Please design the upper cover of a toy quadcopter's body, 100,000 a year. It shuts in the circuit board and closes the upper half of two shaft bearings. Datum: body centre, z = 0 on the seam.

- Frame below: octagon, 51.2 mm across flats. Each flat that faces x or y has a barb 2.6 wide, 7.9 anticlockwise of its middle, 0.45 proud, with a level underside at z = -4.55.
- Bearings on the x axis, both ends: barrel 6.8 diameter, flange 8.2 x 1 with its outer face at 26.55. A 5 mm shaft turns in them.
- Headlamp on +y: body 4.8, flange 5.8 x 1, outer face at 26.55.
- Board: octagon, 40 across flats, top at z = 12.2.
- Button on the centre line: flange 9 with its top at 15.15, head 7 up to 16.8.
- Over the cover, the propellers sweep above z = 19.

A knock can lift one bearing with 20 N. The cover must come off for repair, and the mould gets no slide.

The cover is also a bearing cap, so the 20 N lift decides how it is held. I mould it in ABS, which is stiff and looks good outside, with a 1 mm wall.

Four looped tabs reach down over the frame's barbs. Each is 5.2 mm wide with a 3 mm window, and its bar meets the barb squarely with 0.15 mm of play. A sloping catch would let the lift wedge the tab outward. If one tab takes all 20 N, its two legs of 1.05 x 1.02 mm see about 9 MPa of tension and, as the barb pulls at their inner face, some 18 MPa of bending. ABS carries that. To open the cover, the tabs are prised out. The tool forms their catches by blades that pass down between the legs, so it needs no slide.

Half-round bosses at the seam carry grooves 1.1 mm wide for the 1 mm flanges of bearings and lamp. Above the seam the sides rise almost straight, then slope in to a crown at z = 16.5. That clears the board's edge and stays 2.5 mm below the propellers. The 7.3 mm hole passes the button's head and traps its flange with 0.35 mm of play.

The part in FreeCAD (millimetres):

```python
"""Top shell."""

import math
import FreeCAD as App
import Part
from FreeCAD import Vector

draft = 0.6
lean = math.tan(math.radians(draft))
shell_wall = 1
axle_z = 34  # ring axle, headlamp, and the seam between frame and shell
body_r = 25.6
shoulder_z, crown_r, crown_z = 43, 19.5, 50.5
bezel_r, bezel_end, lamp_bezel_r = 5, 27.4, 4.2
groove_from, groove_to = 25.5, 26.6  # in the bezels, for the flanges of collars and lamp
tab_offset, tab_w, tab_window, tab_tip_z, tab_catch_z = 7.9, 5.2, 3, 27.5, 29.3
button_d = 7
sleeve_d = 5
collar_d = 6.8
collar_flange_d = 8.2
lamp_d, lamp_flange_d, lamp_flat = 4.8, 5.8, 2.45


def outline(points):
    """A polygon."""
    return Part.Face(Part.makePolygon([*points, points[0]]))


def octagon(apothem, z):
    r = apothem / math.cos(math.radians(22.5))
    angles = [math.radians(22.5 + 45 * k) for k in range(8)]
    points = [Vector(r * math.cos(a), r * math.sin(a), z) for a in angles]
    return Part.makePolygon([*points, points[0]])


def loop(width, window, root, seam, catch, tip, radius, length):
    """The U of a looped latch: two legs from the root, widest at the seam, and a bar between catch and tip."""
    w, v = width / 2, window / 2
    right = [(w - abs(tip - seam) * lean, tip), (w, seam), (w - abs(root - seam) * lean, root),
             (v + abs(root - catch) * lean, root), (v, catch)]
    points = [*right, *[(-y, z) for y, z in reversed(right)]]
    solid = outline([Vector(0, y, z) for y, z in points]).extrude(Vector(length, 0, 0))
    corners = [e for e in solid.Edges
               if abs(e.CenterOfMass.x - length / 2) < 1e-3 and abs(e.CenterOfMass.z - tip) < 1e-3]
    return solid.makeFillet(radius, corners)


def turned(shape, *angles):
    return [shape.rotated(Vector(0, 0, 0), Vector(0, 0, 1), a) for a in angles]


def about_x(points, angle=360):
    """A turned shape from (x, radius) points, on the ring axle."""
    profile = outline([Vector(x, r, axle_z) for x, r in points])
    return profile.revolve(Vector(0, 0, axle_z), Vector(1, 0, 0), angle)


def seats():
    """The grooved seats of both collars and of the headlamp, half in the frame and half in the shell."""
    def seat(inner_r, groove_r, lip_r):
        return about_x([(body_r - 2, 0), (body_r - 2, inner_r), (groove_from, inner_r), (groove_from, groove_r), (groove_to, groove_r),
                        (groove_to, lip_r), (bezel_end + 1, lip_r), (bezel_end + 1, 0)])
    collars = turned(seat(collar_d / 2 + 0.02, collar_flange_d / 2 + 0.05, sleeve_d / 2 + 0.4), 0, 180)
    lamp = turned(seat(2, lamp_flange_d / 2 + 0.05, lamp_d / 2 + 0.03), 90)[0]
    key = Part.makeBox(2 * lamp_d, bezel_end - body_r + 2, 1,
                       Vector(-lamp_d, body_r - 2, axle_z - lamp_flat - 0.03 - 1))
    return [*collars, lamp.cut(key)]  # keys the lamp's flat


def bezels():
    """The bosses round those seats, above the seam."""
    def boss(r):
        return about_x([(body_r - 0.6, 0), (body_r - 0.6, r), (bezel_end - 0.5, r), (bezel_end, r - 0.5), (bezel_end, 0)], 180)
    return [*turned(boss(bezel_r), 0, 180), *turned(boss(lamp_bezel_r), 90)]


def dome(inset):
    return Part.makeLoft([octagon(body_r - inset, axle_z),
                          octagon(body_r - inset - (shoulder_z - axle_z) * lean, shoulder_z - 0.35 * inset),
                          octagon(crown_r - 0.48 * inset, crown_z - inset)], True, True)


def make_top_shell():
    inner, outer = body_r + 0.02, body_r + 0.15 + shell_wall
    section = [(inner + 0.07, tab_tip_z + 0.5), (inner + 0.35, tab_tip_z), (outer - 0.07, tab_tip_z), (outer, axle_z), (outer - 0.02, axle_z + 1), (body_r - 0.4, axle_z + 3.2),
               (body_r - 0.4, axle_z), (inner, axle_z)]
    tab = outline([Vector(x, -tab_w, z) for x, z in section]).extrude(Vector(0, 2 * tab_w, 0))
    tab = tab.common(loop(tab_w, tab_window, axle_z + 4, axle_z, tab_catch_z, tab_tip_z, 1, 2 * body_r))
    tabs = turned(tab.translated(Vector(0, tab_offset, 0)), 0, 90, 180, 270)

    part = dome(0).multiFuse([*bezels(), *tabs]).removeSplitter()
    part = part.cut(dome(shell_wall))
    for seat in seats():
        part = part.cut(seat)
    part = part.cut(Part.makeCylinder((button_d + 0.3) / 2, 2, Vector(0, 0, crown_z - 2)))
    return part.removeSplitter()


result = make_top_shell()
Part.show(result)
```
